Please design the tray that carries one wafer in an epitaxy reactor and heats it from below. We need 1,000 a year, cheaply.

Datum: centre of the seat floor, Z up.
- Seat: 105 mm diameter, walls to Z = 4 mm. Nothing may rise above Z = 6.5 mm.
- Wafer: 100 mm diameter, 32.5 mm flat, 0.525 mm thick in silicon or 0.65 mm in sapphire; at most about 20 g. Its top lies 0 to 0.6 mm below its surroundings. Sapphire grows 0.87 mm across by 1,100 °C and must stay free.
- Tweezers: a level blade, 6 × 0.3 mm, enters from +X above the seat wall and reaches 4 mm under the wafer, even at its flat. At most 2% of the wafer's back may lose its hot surface.

It meets hydrogen, ammonia and hydrogen chloride, bakes at 1,200 °C, must not contaminate the wafer and weighs under 100 g.

Heat must spread evenly at low mass, so the core is purified graphite, turned dry from a slice of rod. Bare graphite would be attacked, so 0.1 mm of silicon carbide covers every face.

- **Disc:** 104 mm becomes 104.2 mm coated, leaving 0.8 mm of play in the seat.
- **Pocket:** 101.2 mm becomes 101.0 mm. Graphite grows 0.46 mm, so sapphire keeps 1.0 − 0.87 + 0.46 = 0.59 mm of play. Its 1 mm depth puts wafers 0.35 to 0.475 mm below the rim, except at the recess.
- **Recess:** one, milled through the rim toward +X, 8 mm wide and 0.6 mm below the pocket floor. Its 12 mm length gets a centred blade 6.2 mm under the flat. It removes 1.1% of the hot surface.
- **Thickness:** 6 mm puts the coated recess floor at Z = 4.6 mm, clear of the seat wall, and the top at 6.2 mm.
- **Edges:** radii of 0.2 to 0.5 mm keep the skin from cracking.

The part in build123d (millimetres):

```python
"""Susceptor's graphite core, before coating. Z = 0 is its underside, 0.1 mm above the seat floor once coated."""

from build123d import *

OUTER_D = 104
THICKNESS = 6
EDGE_R = 0.5  # outer edges, rounded so that the coat doesn't crack
WAFER_D = 100  # SEMI M1 wafer
POCKET_D = WAFER_D + 1.2  # wafer pocket 100: play 1.0 once coated, 0.6 round sapphire at 1100 C
POCKET_DEPTH = 1
LIP_R = 0.25  # top of the pocket wall
FOOT_R = 0.3  # foot of the pocket wall
RECESS_W = 8  # takes the lower blade of wafer tweezers
RECESS_L = 12  # from the outer wall
RECESS_DEPTH = 0.6  # under the pocket floor, for a blade of 0.3
RECESS_R = 1.7  # its two corners, a little over the corner-radius cutter
ROOT_R = 0.38  # foot of its walls, so that the coat grows without a seam
BREAK_R = 0.2  # its edges and the rim's ends
FLOOR_Z = THICKNESS - POCKET_DEPTH
RECESS_Z = FLOOR_Z - RECESS_DEPTH

with BuildPart() as susceptor:
    # Disc; its flat underside lies in the seat of the heated base
    with BuildSketch():
        Circle(OUTER_D / 2)
    extrude(amount=THICKNESS)
    fillet(susceptor.edges().filter_by(GeomType.CIRCLE), EDGE_R)

    # Wafer pocket, which leaves the rim
    with BuildSketch(Plane.XY.offset(FLOOR_Z)):
        Circle(POCKET_D / 2)
    extrude(amount=POCKET_DEPTH, mode=Mode.SUBTRACT)
    foot, lip = susceptor.edges(Select.LAST).filter_by(GeomType.CIRCLE).sort_by(Axis.Z)
    fillet(foot, FOOT_R)
    fillet(lip, LIP_R)

    # Pick-up recess, open through the rim toward +X
    with BuildPart(mode=Mode.SUBTRACT) as recess:
        with BuildSketch(Plane.XY.offset(RECESS_Z)):
            with Locations((OUTER_D / 2, 0)):
                RectangleRounded(2 * RECESS_L, RECESS_W, RECESS_R)
        extrude(amount=THICKNESS)
        fillet(recess.edges().group_by(Axis.Z)[0], ROOT_R)
    fillet(susceptor.edges(Select.NEW), BREAK_R)

result = susceptor.part
```
